- A thumb latch that locks a drone's fold ring. Datum: its pivot, with the ring's centre at (-194, 0).
- Pivot: a pressed-in polymer bush, 7 x 9 x 8 mm, on a fixed post; a washer sits 8.2 mm above the base.
- Ring: 180 mm outer radius, 4 mm thick, level with the latch's underside.
- Notch: bottom of 3.05 mm radius, centred at (-18, -26). From the latch's path there, the flank that takes an anticlockwise push opens by about 0.5 degrees and the other by about 12.5.
- Spring: 5 mm across, about 9 N, at y = -17 and 4 mm up, between x = 1 and a fixed seat at x = 17.
- The latch lifts 12 degrees and must stop there against the ring's rim.
- Load in flight: up to 150 N along the rim, either way. Clockwise, the ring meets its own stop after 0.3 degrees.
- Gloved crews must find it at a glance.
- 600 a year.

The tooth has a 3 mm end radius, so it sits in the notch with 0.05 mm of play. An anticlockwise push from the ring passes within 0.5 mm of the pivot, which the spring holds. A clockwise push passes about 7 mm from it, so friction has to help the spring; the ring's own stop backs it up.

At the other end a thumb pad of 5 mm radius is placed so that it touches the ring's rim after 12 degrees. It is both handle and stop.

The body is 8 mm thick, the length of the bush, and turns with 0.2 mm under the washer. Around the 9 mm bush hole 2.5 mm of metal remains. A pocket 5.9 mm wide and 3 mm deep keeps the spring in place.

The flat outline is milled from a 6061 block, and the pocket is drilled from the side. No cutter can mill a sharp inner corner, so four corners of the outline have a 1.5 mm radius, for a 3 mm cutter: two where the body leaves the round of the pivot, and two where the tooth joins the body. They stay at least 2 mm clear of the ring. Red anodising makes the latch easy to find.

The part in CadQuery (millimetres):

```python
"""Latch."""

import math
import cadquery as cq


def polar(radius, angle):
    return radius * math.cos(math.radians(angle)), radius * math.sin(math.radians(angle))


def turn_xy(point, angle):
    return polar(math.hypot(*point), math.degrees(math.atan2(point[1], point[0])) + angle)


RING_R = (162, 180)
LATCH_R = 194
LATCH_LIFT = 12
LATCH_T = 8
TOOTH, TOOTH_R, THUMB_R = (-18, -26), 3, 5
THUMB = turn_xy((polar(RING_R[1] + THUMB_R, 8)[0] - LATCH_R, polar(RING_R[1] + THUMB_R, 8)[1]), -LATCH_LIFT)
LATCH_BUSH = (7, 9)
SPRING_D = 5
SPRING_Y = -17
SPRING_FROM = 1
INNER_CORNERS, CORNER_R = [(-6.3, -3), (4, -5.7), (-12.2, -25.5), (-6.1, -30.2)], 1.5  # at the pivot's round and the tooth's root, for a 3 mm cutter


def belt(a, b):
    """The plate inside a belt round two wheels (x, y, radius)."""
    along = math.degrees(math.atan2(b[1] - a[1], b[0] - a[0]))
    lean = math.degrees(math.acos((a[2] - b[2]) / math.dist(a[:2], b[:2])))

    def rim(wheel, angle):
        x, y = polar(wheel[2], angle)
        return wheel[0] + x, wheel[1] + y

    return (
        cq.Workplane("XY")
        .moveTo(*rim(a, along + lean))
        .threePointArc(rim(a, along + 180), rim(a, along - lean))
        .lineTo(*rim(b, along - lean))
        .threePointArc(rim(b, along), rim(b, along + lean))
        .close()
        .extrude(LATCH_T)
    )


def corner(x, y):
    return cq.selectors.NearestToPointSelector((x, y, LATCH_T / 2))


arm = (
    cq.Workplane("XY")
    .polyline([(-6, 0), (-8, -17), (-12.5, -26), (-9, -32), (SPRING_FROM + 3, -24), (SPRING_FROM + 3, 0)])  # its edge ends inside the tooth, which leaves room for the radius
    .close()
    .extrude(LATCH_T)
    .edges("|Z").edges(corner(-8, -17)).fillet(3)
    .edges("|Z").edges(corner(-9, -32)).fillet(2)
    .edges("|Z").edges(corner(SPRING_FROM + 3, -24)).fillet(3)
)

latch = (
    belt((0, 0, 7), (*THUMB, THUMB_R))
    .union(arm)
    .union(belt((*TOOTH, TOOTH_R), (*turn_xy(TOOTH, 18), TOOTH_R)))
)
latch = (
    latch.edges("|Z")
    .filter(lambda e: any(math.dist((e.Center().x, e.Center().y), p) < 1 for p in INNER_CORNERS))
    .fillet(CORNER_R)
)
latch = latch.faces(">Z").workplane(origin=(0, 0, 0)).hole(LATCH_BUSH[1])

spring_hole = (
    cq.Workplane("YZ", origin=(SPRING_FROM + 3, SPRING_Y, LATCH_T / 2))
    .circle((SPRING_D + 0.9) / 2)
    .extrude(-3)
)

result = latch.cut(spring_hole)
```
